Design the sliding plate that turns a trigger's pull into the closing of two gripper fingers. Origin: centre line, body front, plate underside. All positions are at rest; the plate then moves 35 mm rearward.

- Rollers, 10 mm diameter, z = 3.6 to 7.6, stay at y = 45.5 and must go from x = ±54.5 to ±10, with at least 1 mm to spare at both ends. Their carriers reach 4.3 mm inward and rearward of the roller centres; they pass above z = 7.9, but ahead of y = 24.5 they come down to z = 0.
- The plate hangs from a ball block, 20 wide, centred at y = 38, face at z = 4.4, M3 threads 3 deep at (±7.5, 33) and (±7.5, 43).
- Trigger below: tongue 10 × 4.5, corners bevelled 1, 4 high, centred at y = 19.25; M3 screws at (0, 27) and (0, 38).
- Two 6 mm return springs push forward at x = ±17.5, z = 5.4, seated at y = 31; 5 N each.
- A fixed post, 10 wide, fills y = 0 to 5, rear corners bevelled 2.6. The floor is 0.6 below. Housing bosses, 9 mm in diameter, stand at (±69, 59); the side walls run in from (±74.8, 50) to (±62.9, 87).

Worst pull: 150 N, making 5.4 N m at the block. 300 a year.

Moving a roller 44.5 mm for 35 mm of stroke calls for two straight slots at that slope, which keep the ratio constant. At 150 N each roller presses with 150/(2 × 0.786) = 95 N.

The slots are 10.4 mm wide with 3.8 mm walls, 7.4 mm high, just under the carriers. Load near an arm's end bends the walls to about 80 MPa. The block screws add up to 5400/(10 × 2) = 270 N each under their heads. Both rule out printed plastic, so I mill it from 6061-T6 and hard anodise it for the rollers.

The block sits in a seat 20.1 mm wide, which squares it. Its screws sink from below and leave 2.5 mm under the heads.

Only the two spring barrels, 6.6 mm in bore, rise above the tracks, beside the block. The mortise has round corners for the cutter. The slots run on by 1 mm at the closed end and 1.6 mm at the open end.

The model, in FreeCAD:

```python
"""Cam plate. Aluminium, since the four block screws carry the trigger's whole moment, 5.4 N m at a squeeze of 150 N"""

import math
import FreeCAD as App
import Part
from FreeCAD import Vector

GRIP_H = 104
FLOOR_T = 5
WINDOW_H = 15
FLOOR_Z = GRIP_H + FLOOR_T
LID_Z = FLOOR_Z + WINDOW_H
PUSH = 0.15
LEAD = 0.4
M3 = 3
CLEAR_D = 3.4
HEAD_D = 6.3
BODY_HALF = 87
BODY_L = 95
BLOCK_W = 20
GUIDE_H = 10
BLOCK_ALONG, BLOCK_ACROSS, BLOCK_THREAD = 10, 15, 3
BLOCK_HOLES = [(i * BLOCK_ALONG / 2, j * BLOCK_ACROSS / 2) for i in (1, -1) for j in (1, -1)]
BLOCK_Z = LID_Z - GUIDE_H
BLOCK_SCREW_L, TIP_CLEAR = 5, 0.5  # every block screw bears on a milled seat and ends short of the thread's floor
BLOCK_SEAT_Z = BLOCK_Z + BLOCK_THREAD - TIP_CLEAR - BLOCK_SCREW_L
TRIGGER_BLOCK_Y = 38
TRAVEL = 44.5
STROKE = 35
LOBE_X, LOBE_Y, LOBE_R = 10, 10.5, 9
ROLLER_Y = LOBE_Y + STROKE
TRACK = [Vector(LOBE_X, LOBE_Y, 0), Vector(LOBE_X + TRAVEL, ROLLER_Y, 0)]
ROLLER_D = 10
CAM_SLOT_W = ROLLER_D + 0.4
OVERTRAVEL = 1  # the tracks run on, so that the two finger mounts meet before the rollers reach the ends
RUN_OUT = 1.6  # at the open end, where the cam's arms catch the fingers when the trigger snaps back
CAM_Z, CAM_T = FLOOR_Z + 0.6, 7.4
WEB_REAR, NOTCH_R, CROTCH_R = 48, 3.5, 5.5  # inside corners between the lobes and behind the tracks
SEAT_FRONT, SEAT_R, MORTISE_R = 20, 3.5, 1.6
SPRING_X = 17.5
SPRING_Z = 115
BARREL_FRONT, BARREL_OUT, BARREL_TOP, BARREL_D, BARREL_END = 29.5, SPRING_X + 5, 120, 6.6, 1.5
SPRING_Y = BARREL_FRONT + BARREL_END
CARRIER_R = 1
SADDLE_W = BLOCK_W + 0.1
TRIGGER_W = 10
NECK_FRONT = 17
TENON_L = 4.5
TRIGGER_SCREWS = [(0, 27), (0, 38)]

ORIGIN, X = Vector(0, 0, 0), Vector(1, 0, 0)
ALONG = (TRACK[1] - TRACK[0]).normalize()
ASIDE = Vector(-ALONG.y, ALONG.x, 0)  # square to the right track, towards the rear


def line(a, b):
    return Part.LineSegment(a, b).toShape()


def bend(centre, r, a, b):
    """The shorter arc about a centre, between two unit directions."""
    middle = (a + b).normalize()
    return Part.Arc(centre + a * r, centre + middle * r, centre + b * r).toShape()


def holes(points, d, mouth, end):
    """Upright holes from the level of their mouth to that of their end."""
    return [Part.makeCylinder(d / 2, end - mouth, Vector(x, y, mouth)) for x, y in points]


def at(edges, z):
    """The edges that lie wholly at one level."""
    return [e for e in edges if abs(e.BoundBox.ZMin - z) < 0.01 and abs(e.BoundBox.ZMax - z) < 0.01]


def rounded_box(width, length, height, r, front, z):
    """A box centred across the plate, with its upright edges rounded."""
    box = Part.makeBox(width, length, height, Vector(-width / 2, front, z))
    return box.makeFillet(r, [e for e in box.Edges if e.BoundBox.ZLength > height / 2])


CAM_SCREWS = [(across, TRIGGER_BLOCK_Y + along) for along, across in BLOCK_HOLES]


def cam_plan():
    inner, outer = TRACK
    notch = Vector(0, LOBE_Y - math.sqrt((LOBE_R + NOTCH_R) ** 2 - LOBE_X ** 2), 0)
    to_lobe = (inner - notch).normalize()
    to_left = Vector(-to_lobe.x, to_lobe.y, 0)

    crotch = inner + ASIDE * (LOBE_R + CROTCH_R)
    crotch = crotch + ALONG * ((BARREL_OUT + CROTCH_R - crotch.x) / ALONG.x)
    corner = Vector(BARREL_OUT - CARRIER_R, WEB_REAR - CARRIER_R, 0)
    rear = Vector(BARREL_OUT - CARRIER_R, WEB_REAR, 0)

    half = [
        bend(inner, LOBE_R, to_lobe * -1, ASIDE * -1),
        line(inner - ASIDE * LOBE_R, outer - ASIDE * LOBE_R),
        Part.Arc(outer - ASIDE * LOBE_R, outer + ALONG * LOBE_R, outer + ASIDE * LOBE_R).toShape(),
        line(outer + ASIDE * LOBE_R, crotch - ASIDE * CROTCH_R),
        bend(crotch, CROTCH_R, ASIDE * -1, X * -1),
        line(crotch - X * CROTCH_R, corner + X * CARRIER_R),
        bend(corner, CARRIER_R, X, Vector(0, 1, 0)),
    ]
    edges = half + [e.mirror(ORIGIN, X) for e in half]
    edges.append(bend(notch, NOTCH_R, to_left, to_lobe))
    edges.append(line(rear, Vector(-rear.x, rear.y, 0)))
    return Part.Face(Part.Wire(Part.sortEdges(edges)[0]))


def track_ends():
    inner, outer = TRACK
    return inner - ALONG * OVERTRAVEL, outer + ALONG * RUN_OUT


def cam_tracks():
    inner, outer = track_ends()
    r = CAM_SLOT_W / 2
    side = ASIDE * r
    outline = Part.Wire([
        line(inner - side, outer - side),
        Part.Arc(outer - side, outer + ALONG * r, outer + side).toShape(),
        line(outer + side, inner + side),
        Part.Arc(inner + side, inner - ALONG * r, inner - side).toShape(),
    ])
    track = Part.Face(outline).extrude(Vector(0, 0, CAM_T))
    return [track, track.mirror(ORIGIN, X)]


seat, top = BLOCK_Z - CAM_Z, BARREL_TOP - CAM_Z
plate = cam_plan().extrude(Vector(0, 0, top))

# Only the spring barrels rise above the tracks, either side of the seat for the block
above = Part.makeBox(2 * BODY_HALF, 2 * BODY_L, top, Vector(-BODY_HALF, -BODY_L, CAM_T))
above = above.cut(Part.makeBox(2 * BARREL_OUT, BODY_L, top, Vector(-BARREL_OUT, BARREL_FRONT, CAM_T)))
plate = plate.cut(above)
plate = plate.cut(rounded_box(SADDLE_W, WEB_REAR + 2 * SEAT_R - SEAT_FRONT, top, SEAT_R, SEAT_FRONT, seat))
plate = plate.removeSplitter()
plate = plate.makeChamfer(LEAD, [e for e in at(plate.Edges, top)
                                 if e.BoundBox.XLength < 0.01 and abs(e.CenterOfMass.x) < SPRING_X])
plate = plate.cut(cam_tracks())
for s in (1, -1):
    mouth = Vector(s * SPRING_X, WEB_REAR, SPRING_Z - CAM_Z)
    forward = Vector(0, -1, 0)
    plate = plate.cut(Part.makeCylinder(BARREL_D / 2, WEB_REAR - SPRING_Y, mouth, forward))
    plate = plate.cut(Part.makeCone(BARREL_D / 2 + LEAD, BARREL_D / 2, LEAD, mouth, forward))

# Mortise and two holes tapped M3 for the trigger
plate = plate.cut(rounded_box(TRIGGER_W + 2 * PUSH, TENON_L + 2 * PUSH, CAM_T, MORTISE_R, NECK_FRONT - PUSH, 0))
plate = plate.removeSplitter()
plate = plate.makeChamfer(LEAD, [e for e in at(plate.Edges, 0)
                                 if abs(e.CenterOfMass.x) < TRIGGER_W / 2 + 2 * PUSH
                                 and NECK_FRONT - 2 * PUSH < e.CenterOfMass.y < NECK_FRONT + TENON_L + 2 * PUSH])
plate = plate.cut(holes(TRIGGER_SCREWS, M3, 0, seat))
plate = plate.cut(holes(CAM_SCREWS, CLEAR_D, 0, seat))
plate = plate.cut(holes(CAM_SCREWS, HEAD_D, 0, BLOCK_SEAT_Z - CAM_Z))

result = plate.removeSplitter()
Part.show(result)
```
